An 11.94 mm spindle turns through 90° in an oven door, with a lever outside and a hook inside, and needs a bearing on the door's inner steel rail. From the rail's face, the hook's near side is 31.5 mm away, and 1.3 mm of that is taken by a shim and a spring washer. The hook is pulled with 153 N, 18.5 mm off the axis. A 4 mm dowel must stand out 6.3 mm toward the hook to stop it at both ends; seen from the front, it lies 11.3 mm left of the axis and 2 mm below. When the door is shut, a fixed 8 mm ball stands with its centre 18.5 mm below the axis, 23.5 to 31.5 mm from the rail.

The off-centre pull tries to tilt the spindle, so the bearing uses all the length there is: 31.5 less 1.3 mm, or 30.2 mm. The tilting moment, 153 x 18.5 = 2,830 N mm, then presses the bore's ends with only about 94 N.

S235 welds readily to the rail. The boss is turned to 30 mm outside, which leaves room for the dowel beside the 12 mm bore. In that bore the spindle has 0.06 mm of play. The dowel's hole is 3.98 mm for a press fit and 13 mm deep. Bore and hole are reamed after welding, since the heat can pull them out of true.

The ball's top comes within 14.5 mm of the axis, closer than the boss's 15 mm radius. Two flats, 22 mm apart and 12 mm long, are milled at the free end and leave 3.5 mm there, which also allows for a door that hangs a little low.

CAD program (FreeCAD, mm):

```python
"""Latch boss. The origin lies on the rail's face, on the spindle's axis; the hook is toward -Z, and Y is up.
RAIL_Y and HOOK_Y are measured from the door's outer face."""

import FreeCAD as App
import Part
from FreeCAD import Vector
from math import asin, cos, degrees, radians, sin, tan

SKIN = 1.5
DOOR_RAIL = (80, 600, 3)
RAIL_Y = SKIN + DOOR_RAIL[2]
SPINDLE_D = 12
HOOK_Y = 36
HUB_R = 15
HOOK_FROM = 200
DOWEL_D, DOWEL_HOLE, DOWEL_R = 4, 3.98, 11.5
DOWEL_HALF = degrees(asin(DOWEL_D / 2 / DOWEL_R))
DOWEL = (DOWEL_R * cos(radians(HOOK_FROM - DOWEL_HALF)), DOWEL_R * sin(radians(HOOK_FROM - DOWEL_HALF)))
WAVE, SHIM_T = (18, 12.2, 0.2, 0.8), 0.5  # wave washer: outside, bore, sheet, height; the shim is chosen to give that height


def drilled(d, depth):
    """The room of a blind hole under z = 0, with its drill point."""
    point = d / 2 / tan(radians(70))
    hole = Part.makeCylinder(d / 2, depth, Vector(0, 0, -depth))
    return hole.fuse(Part.makeCone(0, d / 2, point, Vector(0, 0, -depth - point)))


def ring(outside, bore, h):
    return Part.makeCylinder(outside / 2, h).cut(Part.makeCylinder(bore / 2, h))


BOSS_L, DOWEL_IN = HOOK_Y - WAVE[3] - SHIM_T - RAIL_Y, 11
BOSS_FLATS, BOSS_FLATS_L = 22, 12

boss = ring(2 * HUB_R, SPINDLE_D, BOSS_L).translated(Vector(0, 0, -BOSS_L))

down = App.Placement(Vector(*DOWEL, -BOSS_L), App.Rotation(Vector(1, 0, 0), 180))
boss = boss.cut(drilled(DOWEL_HOLE, DOWEL_IN + 2).transformed(down.toMatrix()))

for y in (-BOSS_FLATS / 2 - 10, BOSS_FLATS / 2):  # clears the ball if the door hangs low
    boss = boss.cut(Part.makeBox(2 * HUB_R, 10, BOSS_FLATS_L, Vector(-HUB_R, y, -BOSS_L)))

result = boss.removeSplitter()
Part.show(result)
```
